Please design the finger of a small rover's parallel gripper. One part number must serve left and right. Datum: the front pivot pin of the left finger, x outward, y rearward.

The rear pin is at (15.1, 26.0). Both pins have 3.54 mm spigots and clamp the finger between a shoulder and a cap 4.6 mm apart. Crank and link run on the shoulder side.

The fingers hold flag stems 3 to 6 mm thick, 38 mm ahead of the front pin, through a self-adhesive sponge facing of 8 x 4.6 x 2 mm. With the jaws at rest the two front pins are 11.0 mm apart and the facings should be 1.6 apart. The jaws can close until the pins are 8.4 apart, and only the facings may touch.

Grip is 0.55 N, or 2.4 N if the servo stalls. 100 a year, indoors.

Nothing in this outline needs a top or bottom, so I make the finger the same through its thickness, with lead-ins for the pins on both faces. Turned over, the left one is the right one.

It is 4.6 mm thick, as the pins demand, and printed flat and solid in PLA, so the grip bends it along the layers. The blade is 4.6 mm wide. At a stall, 2.4 N acts 30 mm from the blade's root: 72 / (4.6³ / 6) = 4.4 MPa, and the tip gives about 0.2 mm.

The pad stands 3.7 mm inside the front pin. The facing is let in by 1 mm, so the ends of its seat keep it from sliding, and it stands 1 mm proud. That gives 11.0 - 2 x 4.7 = 1.6 mm at rest. The front knuckle has a 4 mm radius, so 0.4 mm remains between knuckles when shut.

Both holes are reamed to 3.5 mm for a press fit. Two small round teeth sit on the heel.

The part in build123d (millimetres):

```python
"""Finger. The left finger about its front pin; turned over, it is the right one."""

import math
from build123d import *

EDGE, LEAD_IN = 0.4, 0.3  # chamfers: half of EDGE round the outline, LEAD_IN at the mouths of the pin holes
MODULE = 1.5
TEETH = 29
CRANK_X, CRANK_Y = (MODULE * TEETH + 0.25) / 2, -11.3
ARM_END_W = 10
LINK_X = 6.8
LINK_Y = -37.3
KNUCKLE_D = 8
FINGER_T, FINGER_L, FINGER_OUT, FINGER_IN = 4.6, 43, 5.6, 1  # from the finger's front pin
PAD_IN, PAD_L, PAD_RAMP, HEEL_L, HEEL_TOOTH_D = -3.7, 10.5, 3.5, 8, 2
FACING_L = 8
FACING_SEAT = 1
FACING_Y = PAD_L / 2 - FINGER_L
SPIGOT_HOLE = 3.5
FINGER_PINS = [(0, 0), (CRANK_X - LINK_X, CRANK_Y - LINK_Y)]


def tapered_bar(length, root_d, tip_d):
    """A bar from the origin toward -y with round ends."""
    lean = math.asin((root_d - tip_d) / 2 / length)
    c, s = math.cos(lean), math.sin(lean)
    with BuildSketch(mode=Mode.PRIVATE) as bar:
        Circle(root_d / 2)
        with Locations((0, -length)):
            Circle(tip_d / 2)
        Polygon((root_d / 2 * c, -root_d / 2 * s), (-root_d / 2 * c, -root_d / 2 * s),
                (-tip_d / 2 * c, -length - tip_d / 2 * s), (tip_d / 2 * c, -length - tip_d / 2 * s), align=None)
    return bar.sketch


reach = math.hypot(*FINGER_PINS[1])
heel_in = -KNUCKLE_D / 2
with BuildPart() as finger:
    with BuildSketch() as outline:
        Polygon((FINGER_OUT, 3), (heel_in, 0), (heel_in, -HEEL_L), (FINGER_IN, -HEEL_L), (FINGER_IN, PAD_L + PAD_RAMP - FINGER_L),
                (PAD_IN, PAD_L - FINGER_L), (PAD_IN, -FINGER_L), (FINGER_OUT, -FINGER_L), align=None)
        fillet(outline.vertices().group_by(Axis.Y)[0].sort_by(Axis.X)[-1], 3.5)
        fillet([v for v in outline.vertices() if v.Y < -2 * HEEL_L and v.X < FINGER_IN + 0.01], 1.5)
        with Locations((heel_in + 1.1, -HEEL_L), (heel_in + 3.5, -HEEL_L)):
            Circle(HEEL_TOOTH_D / 2)
        with Locations(Pos(*FINGER_PINS[1]) * Rot(0, 0, -math.degrees(math.atan2(*FINGER_PINS[1])))):
            add(tapered_bar(reach, ARM_END_W, KNUCKLE_D))
    extrude(amount=FINGER_T / 2, both=True)
    chamfer(finger.edges().filter_by(Plane.XY), EDGE / 2)
    with Locations((PAD_IN, FACING_Y)):
        Box(2 * FACING_SEAT, FACING_L, FINGER_T, mode=Mode.SUBTRACT)
    for face in (0, 180):
        with Locations(*[Pos(x, y) * Rot(face, 0, 0) * Pos(0, 0, FINGER_T / 2) for x, y in FINGER_PINS]):
            CounterSinkHole(SPIGOT_HOLE / 2, SPIGOT_HOLE / 2 + LEAD_IN, counter_sink_angle=90)

result = finger.part
```
